Under one rung on each side of our folding ladder goes a carrying grip that also anchors the straps. Zero is the middle of the rung's underside.

The rung is 40 mm deep and 26 mm high with 1.4 mm walls, and has 4.1 mm holes in its underside, 56.5 mm to each side. A 38 mm webbing strap loops through the grip at the middle and ties the ladder's halves together. It pulls up to 640 N toward the other half, by our estimate. A 20 mm storage strap needs its own place beside it.

Folded, the two grips must meet and keep the halves apart; the meeting plane is 42.5 mm from the rung's middle, 6 mm below its underside. People carry the whole ladder by it, about 180 N, with bare hands. It's out in all weathers. Make 60,000 a year.

PA6-GF30 suits a moulding that is handled, pulled and left in the rain. The grip is 130 mm long, with its lower edges rounded to 7 mm for the hand. Its sides reach at least 12 mm up the rung, 0.3 mm clear of it, so they help the two rivets against a sideways pull.

A bar of 11 x 4.5 mm runs along the inside, its middle 6 mm below the rung, which leaves 3.75 mm over it, with its long edges rounded for the webbing. Walls divide it into a 40 mm bay for the wide strap and a 25.5 mm bay on each side for the narrow one. They also support the bar: 640 N spread over 42.5 mm gives 3.4 Nm, about 48 MPa on its 11 mm width.

A hollow box 30 mm long stands out to the meeting plane as a bumper. Its hollow is open at the top, and with a closed floor it would hold rain 15.5 mm deep. So a 4 mm drain hole passes through the floor, at the middle of its length and 37 mm from the rung's middle, close to the outer wall, where the floor is lowest when the ladder stands open. The rivets sit in wells, away from the hand, and clamp a 2.5 mm floor to the rung.

CAD program (CadQuery, mm):

```python
"""Grip."""

import math
import cadquery as cq

STAGES = 9
FIXED_Z = 220
PITCH = 295  # rung to rung, extended
STACK = 30  # rung to rung, closed
DRAFT = 0.6
RUNG_D = 40
RUNG_H = 26
WALL = 2.5
PARTING = -3.75  # the hinge's pivot, from the middle of the top rung
RIVET_HOLE_D = 4.1
PIVOT_Y = 40.5
FOLDED = 0.4  # each half's lean when the grips' bumpers meet; it keeps the stabiliser bolts apart
GRIP_L, GRIP_DEPTH, GRIP_LIP, GRIP_R = 130, 13, 12, 7
GRIP_W = RUNG_D + 2 * WALL + 0.6
TAB_L, TAB_H = 42, 3
GRIP_RIVET_X, WELL, STRAP_BAR_W, STRAP_BAR_H, WINDOW_W = 56.5, 12, 11, 4.5, 26
WINDOW_R, BUMPER_L = 2, 30
BUMPER_DRAIN_D, BUMPER_DRAIN_Y = 4, 37  # by the outer wall, where the floor is lowest when the ladder stands open
STRAP_BAR_Z = GRIP_R - GRIP_DEPTH
SPREAD_W = 38


def rung_z(k):
    return FIXED_Z + PITCH + k * STACK


PIVOT_Z = rung_z(STAGES) + PARTING
UNDER_RUNG = rung_z(0) - RUNG_H / 2


def slope(height, taper=DRAFT):
    return abs(height) * math.tan(math.radians(taper))


def block(x0, x1, width, z0, z1, y=0, taper=DRAFT, r=0):
    """A moulded block that has its sizes at z0 and narrows toward z1, or widens if taper is negative."""
    length = x1 - x0
    if taper < 0:
        # drawn at its wide end, z1
        grown = slope(z1 - z0, -taper)
        length, width = length + 2 * grown, width + 2 * grown
        r = r + grown if r else 0
        z0, z1, taper = z1, z0, -taper
    base = cq.Sketch().rect(length, width)
    if r:
        base = base.vertices().fillet(r)
    return cq.Workplane(origin=((x0 + x1) / 2, y, z0)).placeSketch(base).extrude(z1 - z0, taper=taper)


def trough(width, bottom, r):
    """A long bar with rounded edges, to trim the grip's underside and its hollow."""
    return (
        cq.Workplane(origin=(0, 0, bottom))
        .box(2 * GRIP_L, width, GRIP_L, centered=(True, True, False))
        .edges("|X")
        .fillet(r)
    )


def grip_bays():
    """From and to along x: one bay for the spread strap, and one on each side for the storage strap."""
    middle, far = SPREAD_W / 2 + 1, GRIP_RIVET_X - WELL / 2 - WALL
    return [(-middle, middle), (middle + WALL, far), (-far, -middle - WALL)]


def grip_openings():
    """Strap windows and rivet wells, open from below."""
    windows = [block(a, b, WINDOW_W, STRAP_BAR_Z, -GRIP_DEPTH - 1, taper=-DRAFT) for a, b in grip_bays()]
    wells = [
        block(x - WELL / 2, x + WELL / 2, WELL, -WALL, -GRIP_DEPTH - 1, taper=-DRAFT, r=3)
        for x in (-GRIP_RIVET_X, GRIP_RIVET_X)
    ]
    return windows + wells


def grip_room():
    inner, floor = GRIP_W - 2 * WALL, WALL - GRIP_DEPTH
    beside, end = WELL / 2 + WALL, GRIP_L / 2 - WALL
    room = cq.Workplane()
    for a, b in grip_bays():
        room = room.union(block(a - slope(STRAP_BAR_Z), b + slope(STRAP_BAR_Z), inner, 0, floor))
    for s in (-1, 1):
        corner = block(GRIP_RIVET_X - WELL, end, inner / 2 - beside, 0, floor, s * (inner / 2 + beside) / 2)
        room = room.union(corner).union(corner.mirror("YZ"))
    return room.intersect(trough(inner, floor, GRIP_R - WALL))


def bumper(inset=0):
    """The box on the grip's inner side that meets the other grip when the ladder is folded; with an inset, its hollow."""
    near = GRIP_W / 2 - 1 + inset / 2
    far = PIVOT_Y + (PIVOT_Z - UNDER_RUNG - STRAP_BAR_Z) * math.tan(math.radians(FOLDED))
    return block(
        inset - BUMPER_L / 2,
        BUMPER_L / 2 - inset,
        far - inset - near,
        STRAP_BAR_Z + inset,
        GRIP_LIP,
        (far - inset + near) / 2,
        -DRAFT if inset else DRAFT,
    )


grip = (
    block(-GRIP_L / 2, GRIP_L / 2, GRIP_W, STRAP_BAR_Z, -GRIP_DEPTH, r=2)
    .union(block(-GRIP_L / 2, GRIP_L / 2, GRIP_W, STRAP_BAR_Z, GRIP_LIP + TAB_H, r=2))
    .intersect(trough(GRIP_W + 0.1, -GRIP_DEPTH, GRIP_R))
    .cut(block(-GRIP_L, GRIP_L, GRIP_W - 2 * WALL, 0, RUNG_H, taper=-DRAFT))
)
for x in (TAB_L / 2, -TAB_L / 2 - GRIP_L):
    grip = grip.cut(block(x, x + GRIP_L, 2 * GRIP_W, GRIP_LIP, RUNG_H, taper=-20))

grip = grip.union(bumper())
for hollow in [grip_room(), *grip_openings(), bumper(WALL)]:
    grip = grip.cut(hollow)

grip = (
    grip.edges("<Z")
    .edges("|X")
    .filter(lambda e: abs(abs(e.Center().y) - WINDOW_W / 2) < 1)
    .fillet(WINDOW_R)
)

strap_bar = (
    cq.Workplane("YZ", origin=(0, 0, STRAP_BAR_Z))
    .slot2D(STRAP_BAR_W, STRAP_BAR_H)
    .extrude(GRIP_RIVET_X - WELL / 2 - 1, both=True)
)
rivet_holes = (
    cq.Workplane()
    .rarray(2 * GRIP_RIVET_X, 1, 2, 1)
    .circle(RIVET_HOLE_D / 2)
    .extrude(WALL + 1, both=True)
)

bumper_drain = (
    cq.Workplane(origin=(0, BUMPER_DRAIN_Y, STRAP_BAR_Z - 1))
    .circle(BUMPER_DRAIN_D / 2)
    .extrude(WALL + 2)
)

result = grip.union(strap_bar).cut(rivet_holes).cut(bumper_drain)
```
